- Keeps a drone's battery in place from above and carries the power switch over it.
- Datum: middle of the pack's top face; x forward, z up.
- Pack: 68 long × 35 wide × 20 mm, 105 g, with a foam pad 1 mm thick when squeezed on its top. It is loaded from below and needs about 0.6 mm of play all round.
- Seats: four chassis bosses with 1.6 mm pilot holes at x = −23.5 and 24.5, y = ±22.4, z = 1.
- Switch board: two screws for 1.6 mm pilots at x = −13.5 and 6.5, y = 0; underside at z = 10.15. Solder pins stand 1.9 mm below it.
- Bay walls at y = ±25; a battery plug lies ahead of x = 39. The pack's two leads leave its front face at y = ±3.5.
- Level with the roof, a chassis boss 4 mm wide stands behind x = −36.2 at y = 0, and the legs of an aluminium plate lie outside y = ±20 from x = 29.2 forward.
- Loads: 30 N thumb push on the switch at x = −3.5; 15 g landings.
- 30,000 a year.

The pack needs a fence and the switch needs a firm table, so one ABS moulding does both. At 30,000 a year a mould is justified, and everything draws straight up or down from a parting line under the roof.

The roof is 1.2 mm thick and lies on the four bosses, 1 mm above the pack, which leaves just the room for the squeezed foam. Six openings take weight out of it. Ribs hang 12 mm down along both sides and at the front, and 10 mm at the rear. They stand 0.6 to 0.8 mm off the pack and leave its underside free for loading.

Two 4.6 mm posts carry the switch board. A thumb's 30 N would bend a bare 1.2 mm roof, so a rib joins the posts and two more cross the roof. They are 5 mm high, which leaves 1 mm under the switch's solder pins.

The part in CadQuery (millimetres):

```python
"""Battery cage. The brief's datum, the middle of the pack's top face, lies at (1.5, 0, 131.25) here."""

import math
import cadquery as cq

BELLY_Z = 110
WALL = 1.2  # mouldings
BOSS_D = 4.6
PILOT_D = 1.6
CLEAR_D = 2.2
FLOOR_Z = BELLY_Z + WALL
BAY_BOSS_Y = 22.4  # the bosses along the battery bay's walls
BATTERY, BATTERY_X, BATTERY_Z, BATTERY_PLAY = (68, 35, 20), 1.5, FLOOR_Z + 0.05, 0.6
PAD_FITTED = 1
CAGE_Z, CAGE_SCREWS = BATTERY_Z + BATTERY[2] + PAD_FITTED, [(x, y) for x in (-22, 26) for y in (-BAY_BOSS_Y, BAY_BOSS_Y)]
BUTTON_X = -2
SWITCH_Z = 143
SWITCH_SCREWS = [(-10, 0), (10, 0)]
BOARD_T = 1.6


def slope(degrees):
    return math.tan(math.radians(degrees))


def pins(spots, d, root, tip, draft=0.6):
    """Bosses or holes, d across at their tip and wider by the draft at their root."""
    way, high = (1 if tip > root else -1), abs(tip - root)
    pin = cq.Solid.makeCone(d / 2 + high * slope(draft), d / 2, high, cq.Vector(0, 0, 0), cq.Vector(0, 0, way))
    return cq.Workplane("XY", origin=(0, 0, root)).pushPoints(spots).eachpoint(lambda loc: pin.moved(loc), True)


def holes(spots, d, mouth, floor):
    """Cored holes, d across at their mouth and narrower by the draft at their floor."""
    return pins(spots, d - 2 * abs(floor - mouth) * slope(0.6), mouth, floor)


def bar(a, b, wide, root, tip, draft=0.6):
    """A rib from a to b, as wide as given at its tip and thicker by the draft at its root."""
    more = 2 * abs(tip - root) * slope(draft)
    length = math.dist(a, b)
    middle = ((a[0] + b[0]) / 2, (a[1] + b[1]) / 2, root)
    along = (b[0] - a[0], b[1] - a[1], 0)
    return (
        cq.Workplane(cq.Plane(middle, along, (0, 0, 1)))
        .rect(length + more, wide + more)
        .workplane(offset=tip - root)
        .rect(length, wide)
        .loft(ruled=True)
    )


def windows(spots, length, width):
    return (
        cq.Workplane("XY", origin=(0, 0, CAGE_Z))
        .pushPoints(spots)
        .box(length, width, WALL, centered=(True, True, False))
        .edges("|Z")
        .fillet(2)
    )


long, wide, _ = BATTERY
rear, front, top = BATTERY_X - long / 2 - BATTERY_PLAY, BATTERY_X + long / 2 + BATTERY_PLAY, CAGE_Z + WALL
posts = [(BUTTON_X + x, y) for x, y in SWITCH_SCREWS]

cage = (
    cq.Workplane("XY", origin=(0, 0, CAGE_Z))
    .moveTo(rear - 1.4, -wide / 2 - 2.2)
    .rect(front - rear + 3, wide + 4.4, centered=False)
    .extrude(WALL)
    .pushPoints([(x, 0.92 * y) for x, y in CAGE_SCREWS])
    .slot2D(7.6, 5.6, 90)
    .extrude(WALL)
    .pushPoints(CAGE_SCREWS)
    .circle(CLEAR_D / 2)
    .cutThruAll()
    .cut(windows([(x, y) for x in (-10, 14) for y in (-10.5, 10.5)], 15, 8))
    .cut(windows([(-25, 0), (28, 0)], 8, 20))
)

for side in (1, -1):
    y = side * (wide / 2 + BATTERY_PLAY + 0.7)
    cage = (
        cage.union(bar((rear + 2, y), (front - 2, y), 1.2, CAGE_Z, CAGE_Z - 12))
        .union(bar((front + 0.75, side * 10.5), (front + 0.75, side * 16.5), 1.2, CAGE_Z, CAGE_Z - 12))
        .union(bar((rear - 0.7, side * 6), (rear - 0.7, side * 16.5), 1.1, CAGE_Z, CAGE_Z - 10))
    )

cage = cage.union(bar(*posts, 1.2, top, top + 5))  # these ribs take a finger's push on the button
for x in (-1.2, 4):
    cage = cage.union(bar((x, -wide / 2 - 1.4), (x, wide / 2 + 1.4), 1.2, top, top + 5))

cage = cage.union(pins(posts, BOSS_D, top, SWITCH_Z - BOARD_T))
cage = cage.cut(holes(posts, PILOT_D, SWITCH_Z, top + 1))

result = cage
```
